The display panel on top of a robotic mower stands in a sunken well, and rain in the well mustn't creep under it. Seal the joint between the panel's 2 mm wide foot and the well's flat floor; four screw bosses on the panel reach the floor and leave a gap of 1.3 mm everywhere else. With the origin on the axis of the round antenna drum ahead, radius 69.8 mm, and x rearward, the foot follows the drum to (52, ±46), runs out to a corner of radius 16 at (91, ±91), and back to a straight rear edge from (170, 88) to (170, −88). The 6.2 mm bosses are at (100, ±74) and (158, ±74). Two cable grommets with 24 mm flanges lie at (74, ±42). Yearly need: 20,000.

A ring that follows a 2 mm foot would be a floppy strip, hard to lay straight and easy to miss with the panel. I cover the whole floor under the panel instead, so the foot always lands on foam and the sheet locates itself.

Closed-cell foam, 2 mm thick, is squeezed to the 1.3 mm gap, about a third. That takes up the waviness of two mouldings without bowing the panel between its screws. The back is self-adhesive, so the sheet stays in the well while the panel is fitted.

The outline is the panel's foot. Four holes of 6.0 mm hug the 6.2 mm bosses, which seals round the screws too. Two holes of 24.4 mm clear the grommet flanges, which would otherwise lift the sheet. All edges are square through the thickness, so one stroke of a steel-rule die cuts the piece.

CAD program (FreeCAD, mm):

```python
"""Panel gasket. The drum's axis stands at x = 122, y = 0, and the well's floor is z = 0."""

import math
import FreeCAD as App
import Part
from FreeCAD import Vector

SIDES = (-1, 1)


def polar(r, degrees, at=(0, 0)):
    return at[0] + r * math.cos(math.radians(degrees)), at[1] + r * math.sin(math.radians(degrees))


def both(half):
    """The corners on the right side, and their mirror images."""
    return [*half, *[(x, -y, *rest) for x, y, *rest in reversed(half) if y]]


def pair(*spots):
    return [(x, side * y, *rest) for x, y, *rest in spots for side in SIDES]


SMALL_BOSS = 6.2
DOME_X = 122
DRUM_R = 69.5
PANEL_BACK = 292
CONSOLE = [(160, 30, 0), (213, 91, 16), (326, 87, 26), (361, 0, 190)]
PANEL_SCREWS = pair((222, 74), (280, 74))
PANEL_GASKET = (2, 1.3)  # free and squeezed
DISPLAY_GROMMET, RAIN_GROMMET = pair((196, 42))
GROMMET_HOLE = 20


def outline(corners):
    """A closed wire through corners (x, y, radius)."""
    spots = [Vector(x, y, 0) for x, y, radius in corners]
    bends = []
    for k, spot in enumerate(spots):
        come, go = (spot - spots[k - 1]).normalize(), (spots[(k + 1) % len(spots)] - spot).normalize()
        radius = corners[k][2]
        if radius:
            half = math.acos(come.dot(go)) / 2
            leg = radius * math.tan(half)
            middle = spot + (go - come).normalize() * (radius * (1 / math.cos(half) - 1))
            bends.append((spot - come * leg, middle, spot + go * leg))
        else:
            bends.append((spot,))
    edges = []
    for bend, following in zip(bends, bends[1:] + bends[:1]):
        if len(bend) > 1:
            edges.append(Part.Arc(*bend).toShape())
        edges.append(Part.LineSegment(bend[-1], following[0]).toShape())
    return Part.Wire(edges)


def profile(corners):
    return Part.Face(outline(corners))


HORN = 41.5  # where the panel leaves the drum, in degrees about it
PANEL_FOOT = both([(DOME_X + (DRUM_R + 0.5) / math.cos(math.radians(HORN)), 0, DRUM_R - 0.5), (*polar(DRUM_R + 0.5, HORN, (DOME_X, 0)), 0), CONSOLE[1], (PANEL_BACK, 88.2, 1)])
PANEL_GASKET_HOLES = [*[(SMALL_BOSS - 0.2, at) for at in PANEL_SCREWS], *[(GROMMET_HOLE + 4.4, at) for at in (DISPLAY_GROMMET, RAIN_GROMMET)]]


def make_panel_gasket():
    """It covers the floor under the panel, and hugs the bosses."""
    gasket = profile(PANEL_FOOT).extrude(Vector(0, 0, PANEL_GASKET[0]))
    holes = [Part.makeCylinder(d / 2, PANEL_GASKET[0] + 2, Vector(*at, -1)) for d, at in PANEL_GASKET_HOLES]
    return gasket.cut(holes)


result = make_panel_gasket()
Part.show(result)
```
